- Holds down the 4.8 kg battery of a mobile robot and carries its router.
- Datum: floor plate's top, under the battery's middle; x across, y toward the rear.
- Battery: 210 (x) x 125 (y) x 100 high, standing on 6 mm foam. Two more 6 mm foam pads on top are to be squeezed to 4.
- Cable glands leave its rear face at x = ±96, z = 94; the larger is Ø10.
- Floor plate: M4 screws come up at (±55, ±78).
- Router: 100 x 70 x 26, M4 screws from above at (±57, 0).
- Battery, cover and router leave together toward the front, between pillars 224 apart and under a bracket at z = 148, after a lift of 3.
- Load: 14 N along the floor, from a stop at 1.5 m/s² on an 8° ramp.
- One per robot, 300 a year.

One bent hat does both jobs. It is laser-cut from 2 mm mild steel, bent over the battery and powder coated. Its inside is 110 mm high, 2 mm less than the battery and its free pads, and 126 mm deep, which leaves the battery 0.5 mm at front and back.

The upper pads must take all of these 2 mm to be squeezed to 4. Lower pads of the same foam would carry the battery's weight as well and take more than half; the upper ones would stay over 5 mm thick and might even be loose. The pads' designer is therefore asked to make the two lower ones, 160 x 30 x 6 mm, of solid rubber of 60 Shore A instead of the brief's foam. It hardly gives, and the cover is drawn to suit: 6 + 100 + 4 = 110 mm.

The hat is 170 mm wide, so its rear wall ends 6 mm short of the larger gland. That leaves the battery free to slide sideways, so two tabs, 90 mm wide and 25 mm deep, are bent down over its ends. Across the tabs the cover measures 215 mm and passes between the pillars with 4.5 mm on each side.

A 2 mm sheet is too thin for a good M4 thread. The feet and the roof have 5.4 mm holes for self-clinching nuts, so all screws can be driven from outside. With the router on it, the assembly is 138 mm high. Once the cover is unscrewed, the upper pads spring back by up to 2 mm, so it clears the bracket by at least 5 mm after the lift.

CAD program (CadQuery, mm):

```python
"""Battery cover."""

import cadquery as cq

SHEET_T, SHEET_R = 2, 2  # the sheet's thickness and its inner bend radius
BATTERY = (210, 125, 100)
PAD = (160, 30, 6)
PAD_SQUEEZE = 2  # all in the upper pads, once the lower ones are solid rubber
STRAP_W, STRAP_FOOT, STRAP_TAB = 170, 22, (90, 25)
STRAP_H = BATTERY[2] + 2 * PAD[2] - PAD_SQUEEZE
STRAP_HALF = BATTERY[1] / 2 + 0.5
STRAP_SCREWS = [(x, s * (STRAP_HALF + 15)) for x in (-55, 55) for s in (-1, 1)]
ROUTER_SCREWS = [(-57, 0), (57, 0)]
CLINCH_HOLE = {3: 4.2, 4: 5.4}  # for self-clinching nuts and standoffs


def bent_section(points, thickness, radius):
    """The section of a bent sheet that lies to the left of the line through the points."""
    near = [cq.Vector(*p) for p in points]
    ways = [(b - a).normalized() for a, b in zip(near, near[1:])]
    sides = [cq.Vector(-w.y, w.x) for w in ways]
    far = [p + (a + b) * (thickness / (1 + a.dot(b))) for p, a, b in zip(near, sides[:1] + sides, sides + sides[-1:])]
    section = cq.Sketch().polygon([*near, *reversed(far), near[0]])
    for p, other, a, b in zip(near[1:], far[1:], ways, ways[1:]):
        inside, outside = (other, p) if a.cross(b).z > 0 else (p, other)
        for corner, r in ((inside, radius), (outside, radius + thickness)):
            section = section.reset().vertices(cq.NearestToPointSelector(corner.toTuple())).fillet(r)
    return section.reset()


y, foot, x = STRAP_HALF, STRAP_HALF + SHEET_T + STRAP_FOOT, BATTERY[0] / 2 + 0.5
strap = (
    cq.Workplane("YZ")
    .placeSketch(bent_section([(-foot, 0), (-y, 0), (-y, STRAP_H), (y, STRAP_H), (y, 0), (foot, 0)], SHEET_T, SHEET_R))
    .extrude(STRAP_W / 2, both=True)
)
low = STRAP_H - STRAP_TAB[1]  # two tabs keep the pack from sliding sideways
tabs = (
    cq.Workplane("XZ")
    .placeSketch(bent_section([(-x, low), (-x, STRAP_H), (x, STRAP_H), (x, low)], SHEET_T, SHEET_R))
    .extrude(STRAP_TAB[0] / 2, both=True)
)
holes = (
    cq.Workplane("XY", origin=(0, 0, -1))
    .pushPoints(STRAP_SCREWS + ROUTER_SCREWS)
    .circle(CLINCH_HOLE[4] / 2)
    .extrude(STRAP_H + SHEET_T + 2)
)

result = strap.union(tabs).cut(holes)
```
